Inside a robot's skirt, this deck steadies two battery packs and carries two fans and a diode module. Origin at its centre, x sideways. It is clamped on four M6 pillars at (±135, ±105), under a column foot that covers 300 × 255 mm and passes the load of the upper body straight into those pillars. Cables rise through four 60 mm grommets in the foot at (±75, ±60). The packs, 220 × 56 mm and 3.5 kg each, stand on a lower deck at (0, ±159), pass through this one and must lift out upward. Their straps screw down at (±124, ±159) with M4. The 60 mm fans sit at (±190, 0) and draw air from below; the module's M4 screws are at (−178, 44) and (−178, 106). The skirt's inside is about 273 mm from the centre at its nearest. One per robot, 100 a year.

The heavy loads go past this deck, so it can be light: 3 mm aluminium sheet, laser-cut, 470 mm across. That leaves about 38 mm to the skirt for air and cables.

The openings shape the rest. Each pack passes a 221 × 58 mm window, which leaves 0.5 mm at its ends and 1 mm at its sides. That is loose enough to lift out by hand and close enough to hold the pack upright when the robot brakes. A central window of 222 × 192 mm clears all four grommets and stays under the column's foot. Between it and each pack 34 mm of sheet remain.

Three millimetres of aluminium is thin for M4 threads, some of which are undone at every pack change. Ten clinch nuts are pressed in instead, and they also let the fitter work from above alone. Under each fan, four 8 × 38 mm slots let the air through and keep the sheet in one piece.

CAD program (CadQuery, mm):

```python
"""Upper deck."""

import cadquery as cq

CLEAR = {3: 3.4, 4: 4.5, 5: 5.5, 6: 6.6}  # clearance holes by screw size
SIDES = (1, -1)
DECK_T = 3
UPPER_R = 235
PILLAR_X = 135
PILLAR_Y = 105
RISER_X, RISER_Y, GROMMET_D = 75, 60, 60
FAN_X = 190
FAN_PITCH = 50
BATTERY = (220, 56, 200)
BATTERY_Y = 159
BATTERY_PLAY = 0.5
STRAP_HOLE = 124
CLINCH_D = 5.4  # M4 clinch nuts
UNIT_EAR = 6
PACK_DIODE, PACK_DIODE_AT = (50, 40, 20), (-178, 75)  # on the upper deck, which cools it


def grid(x, y, at=(0, 0)):
    """The four corners of a rectangle x by y."""
    return [(at[0] + i * x / 2, at[1] + j * y / 2) for i in SIDES for j in SIDES]


def windows(spots, w, h, r=8):
    return cq.Workplane("XY").pushPoints(spots).rect(w, h).extrude(DECK_T).edges("|Z").fillet(r)


PILLARS = grid(2 * PILLAR_X, 2 * PILLAR_Y)
STRAP_SCREWS = grid(2 * STRAP_HOLE, 2 * BATTERY_Y)
BATTERIES = [(0, -s * BATTERY_Y) for s in SIDES]
FANS = [(s * FAN_X, 0) for s in SIDES]
FAN_SCREWS = [hole for at in FANS for hole in grid(FAN_PITCH, FAN_PITCH, at)[::3]]
DIODE_SCREWS = [(PACK_DIODE_AT[0], PACK_DIODE_AT[1] + s * (PACK_DIODE[0] / 2 + UNIT_EAR)) for s in SIDES]

result = (
    cq.Workplane("XY")
    .circle(UPPER_R)
    .pushPoints(PILLARS)
    .circle(CLEAR[6] / 2)
    .pushPoints(FAN_SCREWS + STRAP_SCREWS + DIODE_SCREWS)
    .circle(CLINCH_D / 2)
    .extrude(DECK_T)
    .cut(windows([(0, 0)], 2 * RISER_X + GROMMET_D + 12, 2 * RISER_Y + GROMMET_D + 12))
    .cut(windows(BATTERIES, BATTERY[0] + 2 * BATTERY_PLAY, BATTERY[1] + 4 * BATTERY_PLAY, 4))
    .cut(windows([(x + k, 0) for x, _ in FANS for k in (-18, -6, 6, 18)], 8, 38, 3))
)
```
